Two of these beams lie under a drone's payload plate and carry battery and tank from leg to leg. The datum is the middle of the beam's top face, x along it.

- The plate is 2 mm thick and lies flat on the beam.
- M4 screws come from below at x = ±146 and ±156, through beam and plate, into brackets on the legs.
- The leg collars begin at x = ±169.
- Load in a hard pull-up: 270 N down on each beam, spread over the middle 250 mm.
- Straps, 25 mm wide, pass close beside it through slots in the plate, so it should be no wider than 20 mm.
- A tank hangs below, so keep the depth under 25 mm.
- It is hosed down and splashed with fertiliser. 6,000 a year.

Between the inner screws the beam spans 292 mm. The load bends it with 135 × (146 − 62.5) = 11.3 N m. A channel 15 × 15 mm with a 1.5 mm wall has a section modulus of 152 mm³ at its flange edges, so it sees 74 MPa, less than half of what 6063-T6 yields at. A solid bar of the same width and area would be far weaker.

The back of the channel lies against the plate and the flanges point down, so the screw heads sit inside the channel, where a straight key reaches them.

It is sawn from extruded stock, drilled and anodised; there is nothing to mould or bend. The back is 328 mm long, just short of the leg collars. The ends are cut at 45°, so the flanges have no square corner to catch a strap. Four 4.5 mm holes take the screws.

CAD program (FreeCAD, mm):

```python
"""Plate bearer, built upside down: z counts downward from the beam's top face. A channel along x with its back at z = 0. Its ends are cut back, out of the way of the legs."""

import math

import FreeCAD as App
import Part
from FreeCAD import Vector

M4_CLEAR = 4.5
PLATE_SCREWS = (146, 156)
BEARER_X, BEARER_W, BEARER_WALL, BEARER_BEVEL = 164, 15, 1.5, 45  # two channels under the plate

top_x = BEARER_X - BEARER_W * math.tan(math.radians(BEARER_BEVEL))
profile = Part.makePolygon([
    Vector(-BEARER_X, -BEARER_W / 2, 0),
    Vector(BEARER_X, -BEARER_W / 2, 0),
    Vector(top_x, -BEARER_W / 2, BEARER_W),
    Vector(-top_x, -BEARER_W / 2, BEARER_W),
    Vector(-BEARER_X, -BEARER_W / 2, 0),
])
bearer = Part.Face(profile).extrude(Vector(0, BEARER_W, 0))

inner_w = BEARER_W - 2 * BEARER_WALL
bearer = bearer.cut(Part.makeBox(2 * BEARER_X, inner_w, BEARER_W, Vector(-BEARER_X, -inner_w / 2, BEARER_WALL)))

for x in PLATE_SCREWS:
    for side in (-1, 1):
        bearer = bearer.cut(Part.makeCylinder(M4_CLEAR / 2, BEARER_WALL, Vector(side * x, 0, 0)))

result = bearer.removeSplitter()
Part.show(result)
```
